- The door of a vacuum coater is latched by a lever, whose hook pulls on this bolt. The bolt also sets how far the hook draws the door in: 0.5 mm either way, by hand, with the door shut and the chamber pumped down, when the air holds the door and the hook stands off the pin.
- Datum: the bolt's axis, and the inner face of the keeper that holds it.
- Keeper: aluminium, 5.5 mm thick, with an 8 mm hole. An M3 set screw in its top, at mid-thickness, locks the bolt.
- Hook: 10 thick, starting 0.5 inward of the keeper, made for a 5.9 mm pin. The door's edge is 11 inward.
- Room outside the keeper: 5.5 to the cabinet's side; the cabinet's front is 10.5 behind the axis.
- Load: an estimated 280 N of draw plus half of the vent gas's 135 N, so 348 N across the pin.
- Room air; the hook slides on the pin under grease.
- 300 a year.

Holding the hook and setting its draw are done by one turned piece with an eccentric pin. The pin stands 0.5 mm off the shank's axis, so turning the bolt shifts the draw by 0.5 mm either way. The set screw then locks the shank.

I choose stainless steel 304, which needs no coating that the hook could wear off. The pin is 5.9 mm across and stands 10 mm out of the keeper, so it takes nearly the hook's whole thickness and ends 1 mm short of the door. The load acts 5.25 mm from the keeper: 348 × 5.25 / (π × 5.9³ / 32) = 91 MPa, against a yield of about 205.

The shank is 7.97 mm across, for a close fit in the 8 mm hole. The pin lies within its outline, so the bolt goes in from outside. A head 20 mm across and 3 thick stops it there and gives the fingers a grip, 0.5 mm clear of the cabinet's front.

CAD program (FreeCAD, mm):

```python
"""Catch bolt. Its shank is locked in the keeper; its eccentric pin takes the latch's hook.

The origin is on the shank's axis at the keeper's outer face, and z points outward; the keeper's inner face is at z = -5.5.
"""

import FreeCAD as App
import Part
from FreeCAD import Vector

CATCH_HEAD = (20, 3)
CATCH_L = 15.5
CATCH_SHANK = 8
CATCH_PIN = 5.9
KEEPER_T = 5.5
CATCH_THROW = 0.5  # the catch bolt's pin is eccentric: turning it sets the latch's draw by so much either way
SLIP = 0.02


def rod(d, z0, z1, x=0):
    return Part.makeCylinder(d / 2, z1 - z0, Vector(x, 0, z0))


def lead_in(part, size):
    """Chamfers the round edges."""
    return part.makeChamfer(size, [e for e in part.Edges if isinstance(e.Curve, Part.Circle)])


(head, high), shank = CATCH_HEAD, CATCH_SHANK - 1.5 * SLIP
part = lead_in(rod(head, 0, high), 0.5)
part = part.fuse(rod(shank, -KEEPER_T, 0))
part = part.fuse(rod(CATCH_PIN, -CATCH_L, 0, CATCH_THROW))

result = part.removeSplitter()
Part.show(result)
```
